The operator of a sewing machine presses a lever to sew backwards, often without looking. This is the part that the hand touches.
- It sits on a nearly level steel rod, 8 mm thick, that points toward the operator. The last 30 mm of the rod are free for it.
- The hand comes from the right, and the thumb presses down with up to 30 N.
- There must be no edge that catches cloth or skin.
- It never has to come off the rod.
- Room: 80 mm wide, 70 mm beyond the rod's end and 25 mm high.
- 20 a year, so tooling has to pay for itself on few pieces.

A shape made for a thumb, 20 times a year, is best printed: PA12 powder needs no mould and no support, and the curved outline costs nothing extra.

The paddle is flat, 12 mm thick, about 52 mm wide and 55 mm long. It sweeps to the right, where the thumb comes from. All edges round its outline have a 3 mm radius, so cloth slides off.

The rod goes into a blind hole 30 mm deep and 8.2 mm wide, which leaves 0.1 mm all round for glue. Powder printing holds such a size only to about 0.3 mm, so an 8.2 mm drill clears the hole before gluing. The bonded area is π x 8 x 30 = 750 mm², plenty for a hand's pull, and no screw is needed in a joint that stays closed. Above and below the hole 1.9 mm of nylon remains, and over the last 3 mm before the mouth the edge radius thins this to nothing. That is the thinnest place, but the steel rod behind it carries the bending.

The part in build123d (millimetres):

```python
"""Lever paddle. Glued onto its rod along z; the thumb rest sweeps to the right, +x.

z = 0 is the mouth of the hole, and DOWN points along the rod to the operator; the thumb presses along y."""

from build123d import *

DOWN = (0, 0, -1)
BAR_D = 8
LEVER_ROD = (-126, 8)
PADDLE_AT = -96


def outline(points, plane=Plane.XY, inset=0):
    """A sketch through corners (u, v) or (u, v, radius); inset moves the sides of a counter-clockwise one inward."""
    corners = [Vector(*p[:2]) for p in points]
    if inset:
        normals = [Vector(a.Y - b.Y, b.X - a.X).normalized() for a, b in zip(corners, corners[1:] + corners[:1])]
        corners = [c + (normals[k - 1] + normals[k]) * inset / (1 + normals[k - 1].dot(normals[k])) for k, c in enumerate(corners)]
    clockwise = sum(a.cross(b).Z for a, b in zip(corners, corners[1:] + corners[:1])) < 0
    with BuildSketch(plane) as sketch:
        Polygon(*(corners[::-1] if clockwise else corners), align=None)
        for corner, point in zip(corners, points):
            if len(point) > 2:
                fillet(sketch.vertices().sort_by_distance(corner)[0], point[2])
    return sketch.sketch


def boss(start, way, diameter, length, mode=Mode.ADD):
    with Locations(Plane(start, z_dir=way)):
        Cylinder(diameter / 2, length, align=(Align.CENTER, Align.CENTER, Align.MIN), mode=mode)


def drilled(start, way, diameter, depth, sink=0):
    """A hole; sink is the diameter of a 90 degree countersink at its mouth."""
    boss(start, way, diameter, depth, Mode.SUBTRACT)
    if sink:
        with Locations(Plane(start, z_dir=way)):
            Cone(sink / 2, diameter / 2, (sink - diameter) / 2, align=(Align.CENTER, Align.CENTER, Align.MIN), mode=Mode.SUBTRACT)


with BuildPart() as paddle:
    extrude(outline([(-24, 0, 5), (-24, -26, 10), (8, -56, 10), (30, -50, 8), (16, 0, 5)], Plane.XZ), 6, both=True)
    fillet(paddle.edges().filter_by(Axis.Y, reverse=True), 3)
    drilled((0, 0, 0), DOWN, BAR_D + 0.2, PADDLE_AT - LEVER_ROD[0])

result = paddle.part
```
